This plate closes the front of a robot's pedestal and carries the complete shoulder drive, which hangs from it. Datum: shoulder axis x = y = 0, pedestal's top face z = 0, y to the rear; mm.

- Pedestal: top face 172 wide, its front a half circle of 86 radius about the shoulder axis; the opening in it 132 wide, its front a half circle of 66 radius about the same axis; M6 threads at (±77, 83), (±77, 0), (±62.5, −45); two 5 mm dowels at (±77, 42), standing 5 proud.
- Drive flange: 124 mm rim against the underside, 96 mm spigot, six M5 screws on a 110 mm circle, entered from below.
- The arm sweeps over the plate at z 15. A neck stands behind it from y 96.
- A 50 W braking resistor hangs below on M4 screws at (±36, 78) and needs cooling; an earth lug at (52, 78).
- Loads: 178 N m about the axis, 110 N m tilting.
- 1,000 a year, visible from outside.

The drive's position depends on the underside, the 96 mm bore and the dowels, so I mill the plate from 6061-T6 and cut all of these in one set-up. Aluminium also spreads the resistor's heat.

Thickness is 13 mm, which leaves 2 mm under the arm. Nothing may stand proud there, so the M6 heads sink 6.6 mm and still bear on 6.4 mm of metal. The M5 threads go right through; at 55 mm radius, 178 N m puts 540 N on each of six screws, which friction carries.

One dowel has a reamed hole. The other has a slot that points at it, with 1 mm of travel, so scatter in the dowels' spacing does no harm. The front is a half circle of 86 mm radius and the rear edge ends at y 95.6, 0.4 mm short of the neck.

The model, in build123d:

```python
"""Deck plate. Heights count from the pedestal's foot, so the pedestal's top face lies at z = 198."""

import math
from dataclasses import dataclass
from build123d import *

def mirrored(points):
    """The points and their images across x = 0."""
    return [(side * x, y) for x, y in points for side in (1, -1)]


def ring_of(radius, count, start=0.0, y=0.0):
    turns = [math.radians(start + 360 * k / count) for k in range(count)]
    return [(radius * math.cos(t), y + radius * math.sin(t)) for t in turns]


def shifted(points, x, y):
    return [(u + x, v + y) for u, v in points]


BASE_TOP = 198
DECK_TOP = 211
HALF_W = 86
DECK_REAR, DECK_GAP, DECK_SCREW_R = 96, 0.4, 77  # the neck's foot is milled where it faces the deck
PITCH = {3: 0.5, 4: 0.7, 5: 0.8, 6: 1.0}
CLEAR = {3: 3.4, 4: 4.5, 5: 5.5, 6: 6.6, 8: 9}
LEAD_IN = 0.5
DOWEL_D, DOWEL_DEEP, DOWEL_TRAVEL = 5, 6, 1  # of two dowels, one stands in a reamed hole and the other in a slot that points at it
J1_RIM = (124, 190, BASE_TOP)
J1_SPIGOT = 96
FILTER_AT = (0, -26)
RESISTOR_AT = (0, 78)
EAR_SPAN = 72
DECK_EARTH = (52, 78)


@dataclass(frozen=True)
class Holes:
    """Like holes in a face that looks along `up` and lies at `face`; places are the other two coordinates, in their order."""
    at: list
    up: str
    face: float
    d: float
    depth: float
    tap: bool = False
    ream: bool = False
    through: bool = False
    sink: tuple = (0, 0)  # a counterbore's diameter and depth

    @property
    def drill(self):
        return self.d - PITCH[self.d] if self.tap else self.d

    @property
    def drilled(self):
        return self.depth + (3 * PITCH[self.d] if self.tap and not self.through else 1 if self.ream and not self.through else 0)

    def places(self, sunk=0.0):
        """Each hole's mouth, `sunk` below the face, with z pointing out of it."""
        way = 1 if self.up[0] == "+" else -1
        level = self.face - way * sunk
        if self.up[1] == "Z":
            return [Pos(u, v, level) * Rot(X=90 - 90 * way) for u, v in self.at]
        if self.up[1] == "X":
            return [Pos(level, u, v) * Rot(Y=90 * way) for u, v in self.at]
        return [Pos(u, level, v) * Rot(X=-90 * way) for u, v in self.at]

    def seats(self):
        return self.places(self.sink[1])


def tapped(at, up, face, m, depth, through=False):
    return Holes(at, up, face, m, depth, tap=True, through=through)


def passing(at, up, face, m, depth, sunk=0):
    return Holes(at, up, face, CLEAR[m], depth, through=True, sink=({3: 6, 4: 7.5, 5: 9.5, 6: 11}[m], sunk) if sunk else (0, 0))


def reamed(at, up, face, d, depth, through=False):
    return Holes(at, up, face, d, depth, ream=True, through=through)


DECK_SCREWS = passing(mirrored([(DECK_SCREW_R, 83), (DECK_SCREW_R, 0), (62.5, -45)]), "+Z", DECK_TOP, 6, DECK_TOP - BASE_TOP, 6.6)
DECK_DOWELS = mirrored([(DECK_SCREW_R, 42)])
UNIT_SCREWS, RESISTOR_SCREWS = (shifted(mirrored([(EAR_SPAN / 2, 0)]), *at) for at in (FILTER_AT, RESISTOR_AT))
J1_RIM_SCREWS = passing(ring_of(55, 6), "-Z", J1_RIM[1], 5, J1_RIM[2] - J1_RIM[1])
DECK_HOLES = dict(
    screws=DECK_SCREWS,
    flange=tapped(J1_RIM_SCREWS.at, "-Z", BASE_TOP, 5, DECK_TOP - BASE_TOP, through=True),
    dowel=reamed(DECK_DOWELS[:1], "-Z", BASE_TOP, DOWEL_D, DOWEL_DEEP),
    resistor_and_earth=tapped([*RESISTOR_SCREWS, DECK_EARTH], "-Z", BASE_TOP, 4, 8),
)


def figure(*parts):
    """A face through corners (x, y), or (x, y, radius) if rounded; a list of three points is an arc, a longer one a spline."""
    edges, runs = [], [[Vector(*p[:2]) for p in (part if isinstance(part, list) else [part])] for part in parts]
    for run, following in zip(runs, runs[1:] + runs[:1]):
        if len(run) > 1:
            edges.append(Edge.make_three_point_arc(*run) if len(run) == 3 else Edge.make_spline(run))
        if (run[-1] - following[0]).length > 1e-6:
            edges.append(Edge.make_line(run[-1], following[0]))
    face = Face(Wire(edges))
    for x, y, radius in (p for p in parts if isinstance(p, tuple) and len(p) == 3):
        face = face.fillet_2d(radius, [face.vertices().sort_by_distance((x, y, 0))[0]])
    return face if face.normal_at().Z > 0 else -face


def slab(face, z0, z1, mode=Mode.ADD):
    """Extrudes a face of the plan from z0 to z1."""
    return extrude(Pos(Z=z0) * face, z1 - z0, dir=(0, 0, 1), mode=mode)


def turned(face, x=0, y=0, mode=Mode.ADD):
    """Revolves a half section (radius, z) about the upright at x, y."""
    return revolve(Pos(x, y) * (Plane.XZ * face), Axis((x, y, 0), (0, 0, 1)), mode=mode)


def section(*corners):
    """A half section of a turned piece from (diameter, z) corners; a third number chamfers that corner."""
    points, out = [Vector(p[0] / 2, p[1]) for p in corners], []
    for k, (p, corner) in enumerate(zip(points, corners)):
        ends = (points[k - 1], points[(k + 1) % len(points)]) if len(corner) > 2 else ()
        out += [p + (q - p).normalized() * corner[2] for q in ends] or [p]
    return figure(*[(p.X, p.Y) for p in out])


def slot(x, y, d, travel):
    """A slot along y."""
    r, t = d / 2, travel / 2
    return figure([(x + r, y + t), (x, y + t + r), (x - r, y + t)], [(x - r, y - t), (x, y - t - r), (x + r, y - t)])


def dowel_slot(pair, d=DOWEL_D):
    """The slot for the second dowel of a pair that lies along x."""
    return Pos(*pair[1]) * Rot(Z=90) * slot(0, 0, d, DOWEL_TRAVEL)


def drill(*groups):
    """Cuts holes; a blind one ends in the drill's point."""
    for h in groups:
        (head, sunk), end = h.sink, -h.drilled - h.through
        corners = [(0, 0), (head, 0), (head, -sunk), (h.d, -sunk)] if sunk else [(0, 0), (h.d, 0)]
        if sunk >= h.depth:
            corners = [*corners[:3], (0, -sunk)]
        elif h.through:
            corners += [(h.d, end), (0, end)]
        else:
            corners += [(h.d, -h.depth), (h.drill, -h.depth)] * h.tap + [(h.drill, end), (0, end - h.drill * 0.3)]
        tool = Solid.revolve(Plane.XZ * section(*corners), 360, Axis.Z)
        add([place * tool for place in h.places()], mode=Mode.SUBTRACT)


def deck_plan():
    rear = DECK_REAR - DECK_GAP
    return figure([(-HALF_W, 0), (0, -HALF_W), (HALF_W, 0)], (HALF_W, rear), (-HALF_W, rear))


with BuildPart() as deck:
    slab(deck_plan(), BASE_TOP, DECK_TOP)
    turned(section((0, BASE_TOP), (J1_SPIGOT + 1, BASE_TOP), (J1_SPIGOT, BASE_TOP + LEAD_IN), (J1_SPIGOT, DECK_TOP), (0, DECK_TOP)), mode=Mode.SUBTRACT)
    drill(*DECK_HOLES.values())
    slab(dowel_slot(DECK_DOWELS), BASE_TOP, BASE_TOP + DOWEL_DEEP, Mode.SUBTRACT)

result = deck.part
```
